- Keeps a touch tablet in its cradle on a robot's chest, and lets staff swap the tablet in a minute.
- Datum: the middle of the tablet's glass; x across, y up the glass, z out toward the user.
- Tablet: 225 x 143 x 10 mm, 0.39 kg, leaning back 15°. Its active screen is 180 x 108 mm and must stay clear.
- Cradle: a plate behind the tablet, rear face at z -16.3, with M3 threads at x ±90, y -44. It already holds the upper edge, the sides and any push on the glass. Its lower edge, 150 mm long, ends at y -71.8.
- A cable runs behind the tablet at y -36, 12 mm behind the plate.
- The robot's chest behind is at most 160 mm wide.
- Two foam pads in the cradle, 20 x 20 mm at x ±58, y 0, are squeezed from 3 to 2 mm and push the tablet outward. At about 0.05 MPa that is 40 N, half of it at the lower edge.
- What is left for this part: the lower edge, with the tablet's weight of 3.8 N and the pads' 20 N outward.
- Visible from the front. 20 a year.

The lower edge needs a support that comes away while everything else stays. Two hooks do this, each 20 mm wide, near the ends of the cradle. Their posts stand 0.3 mm off the tablet's edge, and their lips reach 2.7 mm over the glass, far from the screen, which begins 17.5 mm up.

A flat bar, 3 mm thick and 14 mm high, joins the hooks behind the cradle. Its ends rise to the two M3 screws at x ±90. There the heads face rearward outside the chest, where a driver reaches them and visitors do not see them. The screws draw the bar flat against the cradle, so the hooks cannot tip outward. Keeping the bar low and thin leaves the cable's path free.

The screw holes are 4 mm wide. Clamp and cradle are both printed, and over the pitch of 180 mm each can be 0.3% or 0.5 mm out, together 1 mm. Holes of 3.4 mm would allow a difference of only 0.4 mm; these allow 1 mm, and the screws' 5.7 mm heads still cover them. Beside the cradle's lower edge the posts are cut back by 0.5 mm. Without this gap the clamp could not move up to find its threads. The tablet gives way to it, with 0.3 mm of play at its upper edge too.

The loads are small: 3.8 N of weight on the posts, and about 10 N from the foam pads on each lip. With a lever of 3 mm and a section of 20 x 2 mm, a lip bends at about 2 MPa. A post, 2.5 mm thick where it is cut back and bent by the weight as well, reaches about 3 MPa. PA12 bears over 40 MPa, so PA12 printed from powder is ample. It forms hooks and bar in one piece, and takes the same paint as its surroundings.

The part in OpenSCAD (millimetres):

```openscad
// Tablet clamp.

$fn = 96;

SIDES = [1, -1];  // the robot's own left and right; +x is on the right as the user sees it
WIDE_HOLE = 4;  // for M3, where two large prints scatter against each other
GRIP = 3;
TABLET_H = 143;
TABLET_T = 10;
CRADLE_W = 150;
CRADLE_PLATE = 6;
CRADLE_PLAY = 0.3;
CRADLE_CLAMP = [90, -44];
CRADLE_EDGE = TABLET_H / 2 + CRADLE_PLAY;
CRADLE_FRONT = -TABLET_T - CRADLE_PLAY;
CRADLE_BACK = CRADLE_FRONT - CRADLE_PLATE;
HOOK_W = 20;
HOOK_POST = 3;
HOOK_REACH = 3;
HOOK_LIP = 2;
POST_GAP = 0.5;  // between the posts and the cradle's lower edge
CORNER_R = 3;
eps = 0.01;

low = -CRADLE_EDGE - HOOK_POST;

// A whole outline from its half, which starts and ends on the middle line.
function mirrored(half) =
    concat(half, [for (i = [len(half) - 2 : -1 : 1]) [-half[i][0], half[i][1]]]);

module outline() {
    x = CRADLE_CLAMP[0];
    y = CRADLE_CLAMP[1];
    offset(r = CORNER_R) offset(delta = -CORNER_R)
        offset(r = -CORNER_R) offset(delta = CORNER_R)
            polygon(mirrored([
                [0, low], [CRADLE_W / 2 + 2, low], [x + 7, y - 8], [x + 7, y + 7],
                [x - 20, y + 7], [x - 42, low + 14], [0, low + 14]
            ]));
}

module plate() {
    difference() {
        translate([0, 0, CRADLE_BACK - GRIP])
            linear_extrude(GRIP) outline();
        for (s = SIDES)
            translate([s * CRADLE_CLAMP[0], CRADLE_CLAMP[1], CRADLE_BACK - GRIP - eps])
                cylinder(d = WIDE_HOLE, h = GRIP + 2 * eps);
    }
}

// A hook over the tablet's lower edge; its post is rooted in the plate.
module tablet_hook() {
    root = CRADLE_BACK - GRIP / 2;
    difference() {
        union() {
            translate([0, low, root])
                cube([HOOK_W, HOOK_POST, HOOK_LIP - root]);
            translate([0, low, 0])
                cube([HOOK_W, HOOK_POST + HOOK_REACH, HOOK_LIP]);
        }
        // lets the clamp move up to its threads
        translate([-eps, -CRADLE_EDGE - POST_GAP, CRADLE_BACK])
            cube([HOOK_W + 2 * eps, HOOK_POST, CRADLE_FRONT + 1 - CRADLE_BACK]);
    }
}

// In the tablet's frame. It carries the lower hooks, and its screws draw it against the cradle's back.
module tablet_clamp() {
    plate();
    for (x = [-CRADLE_W / 2, CRADLE_W / 2 - HOOK_W])
        translate([x, 0, 0]) tablet_hook();
}

tablet_clamp();
```
